- Closes one end of a belt housing, keeps fingers off a belt running at 9.6 m/s, and stops a sliding lid from leaving its grooves.
- Housing, measured from its back face: 35 mm deep and 65 mm wide outside, with 3 mm side walls, a 4 mm back and an open front.
- Two M3 threads in its end, 19.5 mm from the back and 26.5 mm either side of the middle.
- The lid, 61.6 mm wide, lies between 32.1 and 33.6 mm from the back.
- Removed to tension or change the belt.
- Workshop air, no load but handling.
- 800 a year, two per axis.

A flat plate does all of this, so I laser cut it from 2 mm 5052 sheet and anodise it black. There is no bend and no tool to pay for.

It runs the housing's full 35 mm depth, because it has to cover the lid's end at 32 to 34 mm. Its width is 61.5 mm: that overlaps each side wall by 1.25 mm and stays 1.75 mm inside the housing's outer faces, so a small misfit doesn't show as an overhanging edge.

Two 3.4 mm holes match the threads with 0.4 mm of play. Two low button-head screws hold it; with them out, the cover comes off and the lid can slide out. The rear corners are bevelled by 2.5 mm.

CAD program (FreeCAD, mm):

```python
"""End cover. The housing's back face lies at x = -32 and its open front at x = -67; y is measured from the middle."""

import FreeCAD as App
import Part
from FreeCAD import Vector

DRIVE_BLOCK_L = 32
CASE_T = 35
CASE_BACK = -DRIVE_BLOCK_L
CASE_FRONT = -DRIVE_BLOCK_L - CASE_T
END_COVER_W, END_COVER_T, END_COVER_SCREW_X, END_COVER_SCREW_Y = 61.5, 2, -51.5, 26.5
BOTH = (-1, 1)


def upright_edges(shape, x_min, x_max):
    """The edges along z that lie between x_min and x_max."""
    return [
        e for e in shape.Edges
        if abs(e.BoundBox.ZLength - END_COVER_T) < 0.01 and x_min < e.CenterOfMass.x < x_max
    ]


half = [(CASE_FRONT, END_COVER_W / 2), (CASE_BACK - 2.5, END_COVER_W / 2), (CASE_BACK, END_COVER_W / 2 - 2.5)]
corners = half + [(x, -y) for x, y in reversed(half)]
points = [Vector(x, y, 0) for x, y in corners]
cover = Part.Face(Part.makePolygon(points + points[:1])).extrude(Vector(0, 0, END_COVER_T))

cover = cover.makeFillet(1.5, upright_edges(cover, CASE_BACK - 2.6, CASE_BACK + 0.1))
cover = cover.makeFillet(1, upright_edges(cover, CASE_FRONT - 0.1, CASE_FRONT + 0.1))

for s in BOTH:
    hole = Part.makeCylinder(1.7, END_COVER_T + 2, Vector(END_COVER_SCREW_X, s * END_COVER_SCREW_Y, -1))
    cover = cover.cut(hole)

result = cover
Part.show(result)
```
